This fixed axle carries one driven rear wheel of a field carrier. Distances run outward from the outer face of its bracket.

- The bracket is a steel channel with two 4 mm flanges, 41 mm apart inside, and 20 mm holes in line. The outer flange's face is the datum.
- The wheel turns on two bearings of 20 mm bore. Their inner rings and spacer form a stack 60 mm long, from 76 to 136 mm, which must be clamped endwise. The rings are 31 mm across.
- A 3 mm washer and an M16 lock nut, 19.6 mm high, close the stack.
- From 30 mm on, a part with a 55 mm bore turns round the axle.
- Loads, both upward: 950 N at 106 mm from the wheel and 1,060 N at 34 mm from its chain.
- Mud and water. Four a year.

The axle overhangs, so the bracket end decides. Between the flanges it has to pass the 20 mm holes, and I make it 19.9 mm. At the outer flange's middle the moment is 950 × 108 + 1,060 × 36 = 141,000 N mm, which gives 182 MPa on 774 mm³. S355 bears that and welds well.

The spigot runs 54 mm back, through both flanges and 5 mm beyond. That leaves room for a weld round its end as well as round the collar.

The collar is 28 mm thick and 76 mm long. It sets the wheel's place and presses on the inner rings only. The 19.96 mm seat is 55 mm long, 5 less than the stack, so the nut clamps the rings and not the shoulder. The M16 thread is 32 mm long, with a relief groove at its root; stack, washer and nut use 27.6 mm of it.

It is turned in two set-ups and painted with its bracket, seat and thread masked.

The model, in build123d:

```python
"""Rear axle."""

from functools import cache
from build123d import *

FRAME_W = 1260
FACE_X = FRAME_W / 2
WHEEL_HUB = 60
TRACK = 1480
BRACKET_T = 4
BRACKET_IN = 41
AXLE_COLLAR_D = 28
AXLE_SEAT_D = 19.96
AXLE_SPIGOT_D = 19.9
AXLE_COLLAR_L = (TRACK - WHEEL_HUB) / 2 - FACE_X - BRACKET_T
AXLE_SEAT_L, AXLE_THREAD, AXLE_THREAD_L = WHEEL_HUB - 5, 16, 32
AXLE_RELIEF_D, AXLE_RELIEF_L, AXLE_CHAMFER = 13, 4, 1
REAR_SPIGOT_L = BRACKET_IN + 2 * BRACKET_T + 5
X = Vector(1, 0, 0)
CUT = Mode.SUBTRACT


def turned(points, axis=Axis.Z, mode=Mode.ADD):
    """Revolves a half section, given as (radius, place along the axis)."""
    revolve(Face(Wire.make_polygon([X * r + axis.direction * h for r, h in points])), axis, mode=mode)


def ring(outside, bore, start, end, axis=Axis.Z, mode=Mode.ADD):
    turned([(bore / 2, start), (outside / 2, start), (outside / 2, end), (bore / 2, end)], axis, mode)


def axle_outline(spigot):
    """From the threaded end to the spigot; the collar's back lies on z = 0."""
    c, seat_end = AXLE_CHAMFER, AXLE_COLLAR_L + AXLE_SEAT_L
    end, thread, seat, collar, pin = seat_end + AXLE_THREAD_L, AXLE_THREAD / 2, AXLE_SEAT_D / 2, AXLE_COLLAR_D / 2, AXLE_SPIGOT_D / 2
    return [(thread - 1.5 * c, end), (thread, end - 1.5 * c), (thread, seat_end), (seat - c, seat_end), (seat, seat_end - c), (seat, AXLE_COLLAR_L),
            (collar - c / 2, AXLE_COLLAR_L), (collar, AXLE_COLLAR_L - c / 2), (collar, 0), (pin, 0), (pin, c - spigot), (pin - c, -spigot)]


def stub_axle(spigot):
    outline, seat_end = axle_outline(spigot), AXLE_COLLAR_L + AXLE_SEAT_L
    with BuildPart() as axle:
        turned([(0, outline[0][1]), *outline, (0, -spigot)])
        ring(AXLE_THREAD + 1, AXLE_RELIEF_D, seat_end, seat_end + AXLE_RELIEF_L, mode=CUT)  # thread relief
    return axle.part


@cache
def make_rear_axle():
    return stub_axle(REAR_SPIGOT_L)


result = make_rear_axle()
```
